The load deck of a transfer cart overhangs its main beams on both long sides. Ribs every 875 mm support this overhang, and we need 840 of them a year.

Measure from the beam's side face. The beam is 200 mm high with 28 mm corner radii, so only the middle 144 mm of its side is flat. At 332 mm stands the web of a rolled edge channel, also 200 mm high, open toward the beam. Its flanges reach back to 265 mm; inside they taper to 172 mm apart at the web, with root radii of about 11.5 mm. The 12 mm deck plate lies on beam and channel. Everything is mild or structural steel, welded and then painted.

The worst load is a 3 t foot, 200 mm wide, centred 255 mm from the beam. The channel is pushed on from outside after the rib is in.

The rib has to fill the full height under the plate, yet end inside a channel that is slipped over it. So it has two heights: 200 mm for the first 265 mm, then a tongue of 170 mm that enters the channel with 1 mm above and below and reaches its web. The tongue's corners are cut by 12 mm to pass the root radii.

All this is outline, so I cut it by laser from 10 mm S235. It is the same above and below, and fits either way up.

The foot gives 29.4 kN x 0.255 m = 7.5 kN m at the beam. There the weld has only the 144 mm flat to hold. Together with 200 mm of the deck plate's width, that section sees about 82 MPa at its lower edge, a third of yield. The plate must therefore be welded to the rib as well as to the beam.

CAD program (FreeCAD, mm):

```python
"""Deck rib. From the main beam into the edge channel"""

import math
import FreeCAD as App
import Part
from FreeCAD import Vector

LIFT_X = 1020
DECK_W = 3000
DECK_LIP = 15
GRID_H, EDGE_W, EDGE_T = 200, 75, 8
EDGE_X = DECK_W / 2 - DECK_LIP
MAIN_BEAM = (250, 14, 28)
DECK_RIB_T, RIB_TONGUE = 10, 170  # the tongue enters a rolled UPN 200, which is 172 high inside at its web


def chamfered(points):
    """A closed row of points; a third number cuts that corner off by so much."""
    out = []
    for before, here, after in zip([points[-1], *points], points, [*points[1:], points[0]]):
        if len(here) == 2:
            out.append(tuple(here))
            continue
        for other in (before, after):
            share = here[2] / math.dist(here[:2], other[:2])
            out.append(tuple(a + (b - a) * share for a, b in zip(here[:2], other[:2])))
    return out


def outline(points):
    corners = [Vector(x, y, 0) for x, y in chamfered(points)]
    return Part.Face(Part.makePolygon(corners + corners[:1]))


web, half = EDGE_X - EDGE_T - LIFT_X - MAIN_BEAM[0] / 2, GRID_H / 2
toe = web + EDGE_T - EDGE_W
upper = [(web, RIB_TONGUE / 2, 12), (toe, RIB_TONGUE / 2), (toe, half), (0, half)]
rib = outline([(x, -y, *cut) for x, y, *cut in reversed(upper)] + upper).extrude(Vector(0, 0, DECK_RIB_T))

result = rib
Part.show(result)
```
